The hollow gantry beam of a wood router has a hand opening in its back, used when cables are drawn into the left upright. Design its cover.

The opening is 168 × 68 mm with 12 mm corner radii. Around it the beam's 6 mm wall has four M5 threads, at ±98 mm along the beam and ±36 mm in height from the opening's centre. A cable trough's top edge runs 76 mm below that centre. An energy chain rolls past, 9.5 mm behind the beam's back, so nothing, screw heads included, may stand out that far.

The cover keeps fine dust off the cables and carries no load. It comes off only for service. Build rate is 150 machines a year, one cover each.

With no load to carry, a flat plate is enough: 220 × 96 mm of 2 mm S235, laser-cut and powder coated. It needs no bends or tooling.

It overlaps the opening by 26 mm at each end and 14 mm above and below, which leaves a broad flat contact against dust. Its lower edge ends 48 mm below centre, 28 mm clear of the trough.

Four 5.5 mm holes match the M5 threads and sit 12 mm from the plate's edges. The moving chain decides how far things may stand out: 2 mm of plate and a 2.75 mm button head make 4.75 mm, half of the 9.5 mm available. The corners are rounded to 5 mm, so they do not cut a hand.

The part in CadQuery (millimetres):

```python
"""Left hatch."""

import cadquery as cq

CLEAR = {3: 3.4, 4: 4.5, 5: 5.5, 6: 6.6, 8: 9, 10: 11}  # clearance holes

HATCH = (220, 96, 2)
HATCH_HOLES = [(x, y) for x in (-98, 98) for y in (-36, 36)]

result = (
    cq.Workplane("XY")
    .box(*HATCH, centered=(True, True, False))
    .edges("|Z")
    .fillet(5)
    .faces(">Z")
    .workplane(origin=(0, 0, HATCH[2]))
    .pushPoints(HATCH_HOLES)
    .hole(CLEAR[5])
)
```
